Each end of a robot's push-pull bar pivots on a short shaft that doesn't turn. In the middle, an adapter sleeve of 45 bore grips the shaft and carries the bar's bearing, 23 wide. Shaft seals of 45 bore lie on both sides, 25 to 35 mm from the middle.

Further out, the shaft lies in two half-round saddles of 45 diameter and is held there by clamps. At one end of the bar the saddles and the 38 mm clamps start 39 from the middle, at the other 45 and 46. The saddles end at 85 in both places. At the first, though, the shaft is lowered in with the bar, between two walls that stand 79 from the middle.

The bar loads the shaft's middle with up to 44 kN, reversing. The sleeve is slid on from one end, then one seal over each end. With two in every robot, that makes 3,000 a year.

Sleeve, seals and saddles all want 45 mm, so the shaft is one plain diameter without a step, and everything slides on from either end. The ends have only a 0.8 mm chamfer at 45°, and a seal's lip wants about 1.75 mm at a flatter angle, so the seals go on over a thin tapered cap that is then pulled off.

It is 154 long. That reaches 77 from the middle: the full width of the nearer clamps, and 32 mm into the saddles that start at 45. Each end clears its wall at 79 by 2 mm.

The worst case is the wider pair. If each saddle bears at the middle of those 32 mm, 61 from the centre, bending is 22 kN × 61 mm = 1,340 N m, or 150 MPa in a 45 mm shaft. As the load reverses, I use 42CrMo4 and leave out grooves and cross holes.

It is turned from both ends and then ground over its length, because the sleeve grips by friction and the seals' lips run close beside it.

The model, in OpenSCAD:

```openscad
// Bar shaft. It lies along z from 0, so its middle is at z = 77.

$fn = 96;

BAR_SHAFT_D = 45;
length = 154;
chamfer = 0.8;

r = BAR_SHAFT_D / 2;

rotate_extrude()
    polygon([
        [0, 0],
        [r - chamfer, 0],
        [r, chamfer],
        [r, length - chamfer],
        [r - chamfer, length],
        [0, length]
    ]);
```
